An engine at 3,600 rpm drives an alternator through this pulley, by a section A belt to a 62 mm pulley that should turn at about 4,600 rpm; it passes about 8 N m, and 200 are needed a year. It mounts on the front face of a clutch whose 20 mm bore is still open for 12 mm in front of the engine's shaft end, with a 5 mm key that stands out of the shaft to 1 mm short of that face. The belt runs 24 mm in front of the face, and the shaft end has an M8 thread.

The engine's shaft ends inside the clutch, so the pulley has to find its centre in what is left of the bore. I give it a spigot of 19.96 mm, 11 mm long, which stops 1 mm short of the shaft so that the face seats first. A 5 mm slot in the spigot takes the last 10 mm of the key. At 8 N m that key presses on the slot with roughly 40 MPa, which 6061-T6 carries easily, and one M8 bolt through a 9 mm bore clamps pulley and clutch together.

The speed ratio asks for 62 × 4,600 / 3,600, so the pitch diameter is 80 mm. The 20 mm rim stands on a 38 mm hub that sets the belt at 24 mm.

The groove has 34 degrees, with a mouth of 13 mm and a depth of 12. A straight section A belt has 40, but bent round 80 mm it draws in at the flanks; in a groove of 40 degrees, 6 too wide, it would bear on its lower edges only, slip and wear.

Spigot and groove are turned in one chucking, so the belt runs true; the slot is milled afterwards. Aluminium keeps the overhung weight low.

The part in FreeCAD (millimetres):

```python
"""Crank pulley. The engine's standard shaft ends inside the clutch. The spigot fills the rest of its bore and takes the key's end; one bolt clamps both."""

import math
import FreeCAD as App
import Part
from FreeCAD import Vector

ENGINE_X = 515
CRANK_D = 20
CRANK_L = 53
BELT_W, BELT_H, BELT_PITCH_H, GROOVE_ANGLE = 13, 8, 3.3, 34  # section A; the belt's own 40 degrees draw in to 34 round this pulley
CHARGE_BELT_X = 604
RIM_W = 20
CRANK_PULLEY_D = 80
CLUTCH_END = 580
CLEAR = {3: 3.4, 4: 4.5, 5: 5.5, 6: 6.6, 8: 9, 10: 11}


def tan(angle):
    return math.tan(math.radians(angle))


def block(x, y, z):
    """A box between pairs of limits."""
    return Part.makeBox(x[1] - x[0], y[1] - y[0], z[1] - z[0], Vector(x[0], y[0], z[0]))


def chamfered(profile):
    """Corners (r, z) of a turned section; (r, z, c) is broken by c."""
    out = []
    for before, corner, after in zip(profile[-1:] + profile, profile, profile[1:] + profile[:1]):
        for other in (before, after) if len(corner) > 2 else ():
            share = corner[2] / math.dist(corner[:2], other[:2])
            out.append((corner[0] + (other[0] - corner[0]) * share, corner[1] + (other[1] - corner[1]) * share))
        out += [corner] * (len(corner) == 2)
    return out


def turn(profile):
    """Revolves a section (r, z) about the z axis."""
    points = [Vector(r, 0, z) for r, z in chamfered(profile)]
    face = Part.Face(Part.makePolygon(points + points[:1]))
    return face.revolve(Vector(0, 0, 0), Vector(0, 0, 1), 360)


CRANK_KEY_W = 5


def vee(diameter, middle):
    """A groove for a section A belt, as corners with z rising."""
    top, depth = diameter / 2 + BELT_PITCH_H, BELT_H + 4
    floor = BELT_W / 2 - depth * tan(GROOVE_ANGLE / 2)
    return [(top, middle - BELT_W / 2), (top - depth, middle - floor), (top - depth, middle + floor), (top, middle + BELT_W / 2)]


def rim(diameter, middle):
    top = diameter / 2 + BELT_PITCH_H
    return [(top, middle - RIM_W / 2, 0.5), *vee(diameter, middle), (top, middle + RIM_W / 2, 0.5)]


CRANK_PULLEY_L, SPIGOT_D, SPIGOT_L = CHARGE_BELT_X + RIM_W / 2 - CLUTCH_END, CRANK_D - 0.04, CLUTCH_END - ENGINE_X - CRANK_L - 1
CRANK_PULLEY = [(CLEAR[8] / 2, -SPIGOT_L), (SPIGOT_D / 2, -SPIGOT_L, 0.5), (SPIGOT_D / 2, 0), (19, 0, 1), (19, CRANK_PULLEY_L - RIM_W), *rim(CRANK_PULLEY_D, CRANK_PULLEY_L - RIM_W / 2), (CLEAR[8] / 2, CRANK_PULLEY_L)]

pulley = turn(CRANK_PULLEY)
pulley = pulley.cut(block((0, CRANK_D), (-CRANK_KEY_W / 2, CRANK_KEY_W / 2), (-SPIGOT_L, 0))).removeSplitter()

result = pulley
Part.show(result)
```
